Background: a spun dome of 1.9 mm stainless sheet closes the top of a washdown robot. A single M8 nut at its apex pulls it down on a rim seal. The sheet needs a stiff piece under the apex.

Requirements, with heights from the dome's rim plane:

- The dome's inside is a sphere of 220.1 mm radius, with a 24 mm flat and a 9 mm hole at the apex, 115.1 mm up.
- A post with a 20 mm shoulder stands under the apex. The piece must rest on it at 105.1 mm, whatever the dome's own scatter in height.
- The rim seal pulls on the sheet with 3.8 kN. The nut's washer is only 14 mm across.
- The nut's remaining force must go into the post, not on to the rim seal.
- It stays in the dome for life.
- Make 200 a year.

Under a 14 mm washer alone, 3.8 kN would load the sheet with 3,800/(π × 14) = 86 N/mm. Spread to an 80 mm circle it is 15 N/mm, so the crown is 80 mm across.

It is turned from 316 bar, the dome's own grade, and welded in. The upper face repeats the dome's 220.1 mm sphere and 24 mm flat, so the two lie together before welding.

In the middle the finished crown is 10 mm thick, which fills the height between apex and post. Toward the edge the underside slopes away and leaves a 4 mm rim, enough for the seam at less weight.

Spinning and welding both shift the apex. So the seat is a separate flat, 24 mm across, that is faced in the welded dome to 105.1 mm over the rim. Only this small land is cut, and in a dome that comes out low a little of the slope round it. The crown is turned with 2 mm of stock on the land, 12 mm thick in all, and the facing takes it off. Turned straight to 10 mm, it would hang clear of the post in any dome that comes out high, by as much as the dome is too high; the stock covers up to 2 mm of that. The 9 mm hole clears the M8 stud.

CAD program (CadQuery, mm):

```python
"""Dome crown. Lies in the dome's apex and spreads the nut's pull.

Drawn upside down: z = 0 is the dome's inside at the apex, 115.1 mm over the rim plane, and z runs down toward the rim.
"""

from math import sqrt
import cadquery as cq

CLEAR = {3: 3.4, 4: 4.5, 5: 5.5, 6: 6.6, 8: 9, 10: 11, 12: 13.5, 16: 17.5}
DOME_R = 222
DOME_FLAT_R = 12
DOME_T = 1.9
CROWN_D, CROWN_T, CROWN_RIM = 80, 10, 4  # doubler under the apex; the nut clamps it on the post with 10 N m
POST_D = 20
stock = 2  # on the seat, for facing in the welded dome; 0 draws the finished piece

r, hole, seat = DOME_R - DOME_T, CLEAR[8] / 2, CROWN_T + stock
edge = (CROWN_D / 2, sqrt(r**2 - DOME_FLAT_R**2) - sqrt(r**2 - CROWN_D**2 / 4))
mid_x = (DOME_FLAT_R + CROWN_D / 2) / 2
mid = (mid_x, sqrt(r**2 - DOME_FLAT_R**2) - sqrt(r**2 - mid_x**2))

result = (
    cq.Workplane("XZ")
    .polyline([edge, (edge[0], edge[1] + CROWN_RIM), (POST_D / 2 + 2, CROWN_T), *[(POST_D / 2 + 2, seat)] * (stock > 0),
               (hole, seat), (hole, 0), (DOME_FLAT_R, 0)])
    .threePointArc(mid, edge)
    .close()
    .revolve(360, (0, 0), (0, 1))
)
```
